The left cabinet of an air shower is closed by a top that also lets in the mains cable and two crane eyes, 200 a year. From the chamber face and mid-depth, the surrounding 1.2 mm skin has its inner faces at 1.2 and 398.8 mm and at ±498.8 mm, with 3 mm corner radii and a seam 2.4 mm thick that stands in to 380 mm at mid-depth; the M10 eye bolts stand at 200 mm, ±470 mm, and an M20 cable gland with a locknut 30 mm across its corners goes at 105 mm, −450 mm. If two of the four eyes on the machine carry everything, each pulls 2.23 kN, which a 4 mm angle bracket under the top, 120 mm long and centred on the eye, takes to the end wall.

The lift is the heaviest load here. A 2 mm sheet alone, bent over 120 mm between eye and end wall, would see 2230 × 26.8 / 80 = 747 MPa, so the brackets carry the pull and the top needs only Ø11 clearance holes for the M10 bolts. Its end flange passes the load on to the skin: 2230 / (120 × 2) = 9 MPa in direct pull.

The top is a 397.6 × 997.6 mm tray of DC01, laser cut and folded, with 25 mm flanges turned down. The upper face stays flat, and the flanges lap the skin for welding. They stop 3 mm short of the corners to clear the skin's radius, and a slot leaves 1 mm round the seam.

The Ø20.2 gland hole sits where the locknut has 20 mm to the nearest bracket. Powder coat goes on after the cabinet is welded.

CAD program (FreeCAD, mm):

```python
"""Left cabinet top."""

import math
import FreeCAD as App
import Part
from FreeCAD import Vector

DEPTH = 1000
CABINET_W = 400
T = 1.2
T2 = 2
FLANGE = 25
CLEAR = {3: 3.4, 4: 4.5, 5: 5.5, 6: 6.6, 8: 9, 10: 11}  # clearance holes
GLAND_HOLE = 20.2  # M20 gland
SKIN_U, SKIN_Y = CABINET_W - T, DEPTH / 2 - T  # inner faces of the shell
SEAM_FLANGE, SHELL_R = 20, 3  # how far the seam stands in from the skin's outer face, and the inside radius of the skin's bends
SEAM_PLAY, SEAM_RELIEF = 1, 6.5  # the slot's play round the seam, and its reach in from the skin's outer face at the seam's bends
LIFT_Y, LIFT_THREAD = 470, 10  # sockets for DIN 580 eye bolts
INLET_AT = (105, -450)


def strip(across, along, t):
    """Floor sheet with a bend up at either side, of inside radius t; across and along are half sizes."""
    bend = 2 * t
    flat = across - bend

    def point(x, z):
        return Vector(x, -along, z)

    def arc(side, r, outwards):
        k = r * math.sqrt(0.5)
        ends = [point(side * flat, bend - r), point(side * (flat + r), bend)]
        if not outwards:
            ends.reverse()
        return Part.Arc(ends[0], point(side * (flat + k), bend - k), ends[1]).toShape()

    section = Part.Wire([
        Part.makeLine(point(-flat, 0), point(flat, 0)),
        arc(1, bend, True),
        Part.makeLine(point(across, bend), point(across - t, bend)),
        arc(1, t, False),
        Part.makeLine(point(flat, t), point(-flat, t)),
        arc(-1, t, True),
        Part.makeLine(point(t - across, bend), point(-across, bend)),
        arc(-1, bend, False),
    ])
    return Part.Face(section).extrude(Vector(0, 2 * along, 0))


def pan(length, width, height, t, gap):
    """A tray on z = 0 with four flanges folded up and relieved corners."""
    bend = 2 * t
    parts = []
    for across, along, angle in ((length / 2, width / 2, 0), (width / 2, length / 2, 90)):
        run = along - t - gap
        pieces = [strip(across, along - bend, t)]
        for x in (-across, across - t):  # the flanges run on into the corners
            pieces.append(Part.makeBox(t, 2 * run, height - bend, Vector(x, -run, bend)))
        parts += [p.rotated(Vector(0, 0, 0), Vector(0, 0, 1), angle) for p in pieces]
    return parts[0].multiFuse(parts[1:]).removeSplitter()


# A pan across the cabinet, out to the outer wall and slotted round its seam
top = pan(SKIN_U - T, 2 * SKIN_Y, FLANGE, T2, SHELL_R - T2)
top = top.rotated(Vector(0, 0, 0), Vector(1, 0, 0), 180)
top = top.translated(Vector((T + SKIN_U) / 2, 0, 0))

cuts = []
for half_x, half_y in ((SEAM_FLANGE + SEAM_PLAY, T + SEAM_PLAY), (SEAM_RELIEF, T + SHELL_R)):
    corner = Vector(CABINET_W - half_x, -half_y, -1.5 * FLANGE)
    cuts.append(Part.makeBox(2 * half_x, 2 * half_y, 3 * FLANGE, corner))

holes = [(CABINET_W / 2, s * LIFT_Y, CLEAR[LIFT_THREAD]) for s in (-1, 1)]
holes.append((*INLET_AT, GLAND_HOLE))
for x, y, d in holes:
    cuts.append(Part.makeCylinder(d / 2, 4 * T2, Vector(x, y, -2 * T2)))

result = top.cut(cuts).removeSplitter()
Part.show(result)
```
